A pool cleaner meets walls with a bowed bumper that carries rollers. This is the bow itself, lying in one upright plane. Datum: the foot's centre on the floor, y the way it travels, z up.

- Lower clip: mouth at y 180.5, z 37.5; the bow leaves it 26° downward. The clip is polypropylene, on an arm 75 mm long whose first 25 mm are a bare strip, 16 mm wide and 5 mm thick.
- Upper clip: mouth at y 461.7, z 385.9; the bow enters it 89° upward.
- Both clips: bore 7.65 mm, 16 mm deep, with a 2.5 mm cross pin 7 mm inside the mouth.
- Twelve rollers, 9 mm bore, 27 mm pitch, threaded on from one end and free to turn.
- Thrust against a wall: 10 N. The bow should give by roughly 5 to 20 mm and spring back.
- Pool water and sun; 50,000 a year.

A rod that springs back by a centimetre and never rusts points to plastic. Acetal is stiff and elastic enough. Plain acetal chalks and cracks in the sun, so the rod is of a UV-stabilised copolymer. At 7.5 mm diameter, taken as a straight beam clamped 448 mm apart, it would give 10 × 448³ / (192 × 2,700 × 155) = 11 mm. The bending stress is 560 / 41.4 = 14 N/mm².

The real bow is stiffer, and its stress lower. It stands 96 mm off the line between its clips, and an arch gives little unless its feet spread: as a curved beam in rigid clips it gives only 2 to 3 mm, short of the 5 mm wanted. The lower clip's arm supplies the rest. In rigid clips the foot of the bow would push sideways with about 10 N, and it loses about 1 N for each millimetre that the mouth yields. The push settles near 7 N, at which the arm's bare strip lets the mouth move by 7 × (75³ − 50³) / (3 × 1,300 × 167) = 3.2 mm. The bow moves about as far again, so it gives 5 to 6 mm in all, only just what is wanted. A stiffer lower clip would spoil this.

The rod is extruded, cut to 543 mm, drilled and bent hot over a form. Moulding a part this long and curved would need a large tool for a plain round section.

Three arcs join the two clip directions without a kink: 108 mm radius at the bottom, then 360 and 470 mm. The tight arc brings the bow round close to the floor. Each end runs straight for 16 mm inside its clip, has a 0.8 mm chamfer to enter it, and a 2.5 mm cross hole 9 mm from its tip.

The model, in build123d:

```python
"""Strap rod. Acetal rod, bent hot: with the lower clip's arm, the bow gives 5 to 6 mm under the cleaner's 10 N of thrust. A cross pin holds each end in its clip."""

from math import cos, degrees, radians, sin
from build123d import *

ROD_D = 7.5
ROD_START = (180.5, 37.5, -26)  # y, z and heading at the lower clip's mouth
ROD_ARCS = ((108, 33), (360, 64), (470, 89))  # radius, heading at its end
ROD_GRIP = 16
ROD_CHAMFER = 0.8
ROD_PIN = (2.5, 12, 9)  # ISO 8752 slotted spring pin: diameter, length, distance from the rod's end


def rod_place(length):
    """y, z and heading of the strap's centre line, so far from the lower clip's mouth."""
    y, z, heading = ROD_START
    for radius, end in ROD_ARCS:
        new = min(end, heading + degrees(max(length, 0) / radius))
        y += radius * (sin(radians(new)) - sin(radians(heading)))
        z += radius * (cos(radians(heading)) - cos(radians(new)))
        length -= radius * radians(new - heading)
        heading = new
    return y + length * cos(radians(heading)), z + length * sin(radians(heading)), heading


ROD_BREAKS = [0]
for (arc_radius, arc_end), arc_start in zip(ROD_ARCS, [ROD_START[2], *(arc[1] for arc in ROD_ARCS)]):
    ROD_BREAKS.append(ROD_BREAKS[-1] + arc_radius * radians(arc_end - arc_start))


def on_rod(start, end):
    """A place on the rod, with z along the chord from start to end."""
    a, b = (Vector(0, *rod_place(length)[:2]) for length in (start, end))
    return Plane(origin=a, x_dir=(1, 0, 0), z_dir=b - a).location


ROD_PIN_PLACES = [Location((0, *rod_place(length)[:2]), (0, 90, 0)) for length in (ROD_PIN[2] - ROD_GRIP, ROD_BREAKS[-1] + ROD_GRIP - ROD_PIN[2])]

with BuildPart() as rod:
    with BuildLine(Plane.YZ) as path:
        Line(rod_place(-ROD_GRIP)[:2], rod_place(0)[:2])
        for start, end in zip(ROD_BREAKS, ROD_BREAKS[1:]):
            ThreePointArc(*(rod_place(length)[:2] for length in (start, (start + end) / 2, end)))
        Line(rod_place(ROD_BREAKS[-1])[:2], rod_place(ROD_BREAKS[-1] + ROD_GRIP)[:2])
    with BuildSketch(Plane(on_rod(-ROD_GRIP, 0))):
        Circle(ROD_D / 2)
    sweep(path=path.line)
    chamfer(rod.faces().filter_by(GeomType.PLANE).edges(), ROD_CHAMFER)
    with Locations(*ROD_PIN_PLACES):
        Cylinder(ROD_PIN[0] / 2, 2 * ROD_D, mode=Mode.SUBTRACT)

result = rod.part
```
